- Backs up a thin upright cheek that carries a servo at a robot arm's shoulder, and takes the end of a cross tie to the opposite cheek.
- Datum: shoulder axis; x to the rear, y up; sideways from the arm's mid-plane.
- The outer cheek's inner face is at 28 mm. A moving crank and rod reach out to 23.5 mm, at the end of their pin.
- The servo's body, 40.3 × 19.7 mm, passes through. It slopes 39° down to the rear and reaches from 10 mm ahead of the axis to 30.3 mm behind it.
- Front ear screws, M3: 13.85 mm ahead of the axis along that slope, ±5 across; they clamp this part too, with nuts 2.4 mm high on its inner face, beside the rod's path.
- Rear ear nuts, 34.15 mm behind, ±5, sit on the outer cheek and must stay clear; 5.5 mm across flats.
- Tie: M3 screw at (−13.4, −13.4).
- The deck's top is at y = −43.
- Stall torque 0.92 N m. 1,000 a year.

Between the outer cheek and the moving rod there are 4.5 mm. A 3 mm PVC plate fits and leaves 1.5 mm for the rod. It is a flat profile, routed from sheet with all its holes.

The window is what shapes it. It is 20.5 mm wide and would be 41 mm long for the servo alone. I lengthen it by 8.5 mm at the rear, so that the two rear nuts stand inside it and can be tightened on the outer cheek.

The outline keeps a closed ring round that window: an arc of 25 mm radius about the shoulder, and two smaller ones round the window's rear corners. Its lowest point lies 6 mm above the deck.

The front ear screws and the tie's screw clamp the plate to the outer cheek. At stall the ears pull with 0.92 / 0.048 = 19 N, which needs no more fastening. The tie's hole keeps 4.4 mm to the edge.

The part in build123d (millimetres):

```python
"""Inner cheek. The origin lies on the shoulder axis, in one face of the plate; z runs through its thickness, not from the arm's mid-plane."""

import math
from build123d import *

PLATE = 3
M3_CLEAR = 3.2
SERVO_L = 40.3
SERVO_MID = 10 - SERVO_L / 2
EAR_HOLES = [(SERVO_MID + x, y) for x in (24, -24) for y in (-5, 5)]  # 48 x 10, the shaft's end first
WINDOW_L, WINDOW_W, WINDOW_R = 41, 20.5, 1.7  # the case floats 0.35 each way until its ears are screwed down
LINER_R = 25
SERVO_SLOPE = 39
CHEEK_STEP = 41
CHEEK_HIP = -20
TIE_R = 19
TIE_ANGLE = 225
TIE_AT = (TIE_R * math.cos(math.radians(TIE_ANGLE)), TIE_R * math.sin(math.radians(TIE_ANGLE)))
NUT_ROOM = 8.5  # the inner cheek's window runs on past the rear ear nuts


def belt(*circles):
    """The outline that a belt takes round circles (x, y, radius), listed anticlockwise."""
    normals = []
    for (x0, y0, r0), (x1, y1, r1) in zip(circles, circles[1:] + circles[:1]):
        normals.append(math.atan2(y1 - y0, x1 - x0) - math.acos((r0 - r1) / math.hypot(x1 - x0, y1 - y0)))
    rim = lambda c, a: (c[0] + c[2] * math.cos(a), c[1] + c[2] * math.sin(a))
    with BuildSketch() as sketch:
        with BuildLine():
            for k, circle in enumerate(circles):
                on, off = normals[k - 1], normals[k]
                ThreePointArc(rim(circle, on), rim(circle, on + (off - on) % math.tau / 2), rim(circle, off))
                Line(rim(circle, off), rim(circles[(k + 1) % len(circles)], off))
        make_face()
    return sketch.sketch


def servo_window(turn, ear_hole=M3_CLEAR, longer=0):
    """Window and ear holes for a standard servo (41 x 20.5, holes on 48 x 10); its long end points to turn + 180."""
    with BuildSketch() as sketch:
        with Locations(Rot(0, 0, turn)):
            with Locations((SERVO_MID - longer / 2, 0)):
                RectangleRounded(WINDOW_L + longer, WINDOW_W, WINDOW_R)
            with Locations(*EAR_HOLES):
                Circle(ear_hole / 2)
    return sketch.sketch


with BuildPart() as cheek:
    with BuildSketch():
        add(belt((0, 0, LINER_R), (25, -33, 4), (CHEEK_STEP - 5, CHEEK_HIP, 7.5)))
        add(servo_window(180 - SERVO_SLOPE, longer=NUT_ROOM), mode=Mode.SUBTRACT)
    extrude(amount=PLATE)
    with Locations(TIE_AT):
        Hole(M3_CLEAR / 2)

result = cheek.part
```
